- Houses two SFP+ modules (SFF-8432), one above the other, on a switch's circuit board; guides, grips and earths them.
- Datum: board top, mouth plane, middle of the cage.
- Ports 14 x 8.95, centres 4.78 and 20.62 above the board. A 6.9 high divider, 38.1 deep, is welded between the side walls.
- The same cage stands beside it at 14.6 pitch.
- Connector: 11.2 wide from 38.4 behind the mouth, 13.4 wide from 48.8 to 57.1. It is soldered to the board, so the cage goes over it from above.
- Board 1.6 thick, with 1.3 holes at x 7.15: 15, 23 and 44 behind the mouth; at x -7.15: 19, 26 and 40.
- Each module gives up to 1.5 W and is changed live by hand.
- 60,000 a year.

Pitch decides the wall: 14.6 less 14 leaves 0.6 mm for two walls, so each is 0.3 mm. Half-hard nickel silver springs well, and has less zinc than common brass to boil out of the laser welds. A progressive die makes the shell from one blank, closed by a seam under the lower port; nickel plating follows welding.

Twelve springs are cut from the walls, six to a port, each 2.5 x 11 mm and leaning 0.69 mm inward. Pressed flat, one sees 1.5 x 130,000 x 0.3 x 0.69 / 11² = 330 MPa, which half-hard strip stands.

The floor is left out from 13 to 28 mm behind the mouth, where four of the six solder legs come down, and behind 38.1 mm, where the connector stands. A flap folded from the roof closes the rear. Seven 1.5 mm holes in each side wall vent the space between the ports.

The model, in FreeCAD:

```python
"""Cage shell."""

from math import cos, radians, sin, tan
import FreeCAD as App
import Part
from FreeCAD import Vector

FIT = 0.1
FOIL = 0.3
SFP_W, SFP_H, SFP_L, CAGE_L, CAGE_H = 14, 8.95, 48.8, 58, 25.4
CAGES_W = 2 * (SFP_W + 2 * FOIL)
DIVIDER_H, DIVIDER_L = CAGE_H - 2 * (FOIL + SFP_H), 38.1  # the connector backs it
FLAP = SFP_W / 2 - 2 * FOIL
LEG = (1, 3.2)
LEG_Y = {1: (-15, -23, -44), -1: (-19, -26, -40)}
FLOORS = [(0, -13), (-28, -DIVIDER_L)]
LANCE, LANCE_Y, LANCE_RISE, LANCE_X = (2.5, 11), -1, 3.6, 3.5  # springs that grip the module; two, not three, beside the floor's seam
LANCE_Z = [CAGE_H / 2 + s * (DIVIDER_H + SFP_H) / 2 + dz for s in (-1, 1) for dz in (-2, 2)]
CAGE_VENT_D, CAGE_VENTS = 1.5, range(-12, -37, -4)  # through both walls, between the ports

CAGE_LEGS = [(s * (SFP_W + FOIL) / 2, y) for s in LEG_Y for y in LEG_Y[s]]

m, x, top, bend = FOIL / 2, (SFP_W + FOIL) / 2, CAGE_H - FOIL / 2, 2 * FOIL

# sleeve, with its seam in the middle of the floor
sleeve_l = CAGE_L - bend - FOIL
bore = Part.makeBox(SFP_W, sleeve_l, CAGE_H - 2 * FOIL, Vector(-SFP_W / 2, -sleeve_l, FOIL))
bore = bore.makeFillet(FOIL, [e for e in bore.Edges if abs(e.Length - sleeve_l) < 1e-6])
shell = Part.makeBox(SFP_W + 2 * FOIL, sleeve_l, CAGE_H, Vector(-SFP_W / 2 - FOIL, -sleeve_l, 0))
shell = shell.makeFillet(bend, [e for e in shell.Edges if abs(e.Length - sleeve_l) < 1e-6])
seam = Part.makeBox(FIT, 2 * CAGE_L, 2 * bend, Vector(-FIT / 2, -CAGE_L, -bend))
shell = shell.cut(bore).cut(seam)

# rear flap, folded down from the top
profile = Part.makePolygon([
    Vector(-FLAP, -SFP_L, CAGE_H),
    Vector(-FLAP, -CAGE_L, CAGE_H),
    Vector(-FLAP, -CAGE_L, bend),
    Vector(-FLAP, FOIL - CAGE_L, bend),
    Vector(-FLAP, FOIL - CAGE_L, CAGE_H - FOIL),
    Vector(-FLAP, -SFP_L, CAGE_H - FOIL),
    Vector(-FLAP, -SFP_L, CAGE_H),
])
flap = Part.Face(profile).extrude(Vector(2 * FLAP, 0, 0))
for radius, corner in (
    (bend, Vector(0, -CAGE_L, CAGE_H)),
    (FOIL, Vector(0, FOIL - CAGE_L, CAGE_H - FOIL)),
):
    flap = flap.makeFillet(radius, [e for e in flap.Edges if (e.CenterOfMass - corner).Length < 1e-4])
shell = shell.fuse(flap)

for start, end in ((FLOORS[0][1], FLOORS[1][0]), (FLOORS[1][1], -CAGE_L)):  # the floor is open at the legs and the connector
    opening = Part.makeBox(2 * SFP_W, start - end, bend, Vector(-SFP_W, end, 0))
    shell = shell.cut(opening)

# solder legs
legs = [
    Part.makeBox(FOIL, LEG[0], LEG[1], Vector(leg_x - FOIL / 2, leg_y - LEG[0] / 2, bend - LEG[1]))
    for leg_x, leg_y in CAGE_LEGS
]
shell = shell.fuse(legs)

# one lance and the slot around it, lying in the floor
rise = radians(LANCE_RISE)
bend_y, bend_z = -(FOIL + m) * tan(rise / 2), FOIL + m
side = -LANCE[0] / 2


def on_bend(r, angle):
    """Point on the lance's bend, at radius r."""
    return Vector(side, bend_y - r * sin(angle), bend_z - r * cos(angle))


tip_y, tip_z = -LANCE[1] * cos(rise), LANCE[1] * sin(rise)
root = Part.makePolygon([
    on_bend(FOIL, 0),
    Vector(side, FOIL, m),
    Vector(side, FOIL, -m),
    on_bend(bend, 0),
])
tip = Part.makePolygon([
    on_bend(bend, rise),
    Vector(side, tip_y - m * sin(rise), tip_z - m * cos(rise)),
    Vector(side, tip_y + m * sin(rise), tip_z + m * cos(rise)),
    on_bend(FOIL, rise),
])
outer = Part.Arc(on_bend(bend, 0), on_bend(bend, rise / 2), on_bend(bend, rise)).toShape()
inner = Part.Arc(on_bend(FOIL, rise), on_bend(FOIL, rise / 2), on_bend(FOIL, 0)).toShape()
outline = Part.Wire(root.Edges + [outer] + tip.Edges + [inner])
lance = Part.Face(outline).extrude(Vector(LANCE[0], 0, 0))
slot_w, slot_l = LANCE[0] + 2 * FOIL, LANCE[1] + 2 * FOIL
slot = Part.makeBox(slot_w, slot_l, FOIL, Vector(-slot_w / 2, FOIL - slot_l, -m))

places = [((s * LANCE_X, LANCE_Y, z), turn) for s in (-1, 1) for z, turn in ((m, 0), (top, 180))]
places += [((s * x, LANCE_Y, z), -90 * s) for s in (-1, 1) for z in LANCE_Z]
for point, turn in places:
    place = App.Placement(Vector(*point), App.Rotation(Vector(0, 1, 0), turn))
    placed_slot, placed_lance = slot.copy(), lance.copy()
    placed_slot.Placement = place
    placed_lance.Placement = place
    shell = shell.cut(placed_slot).fuse(placed_lance)

vents = [
    Part.makeCylinder(CAGE_VENT_D / 2, CAGES_W, Vector(-CAGES_W / 2, y, CAGE_H / 2), Vector(1, 0, 0))
    for y in CAGE_VENTS
]
shell = shell.cut(vents)

result = shell.removeSplitter()
Part.show(result)
```
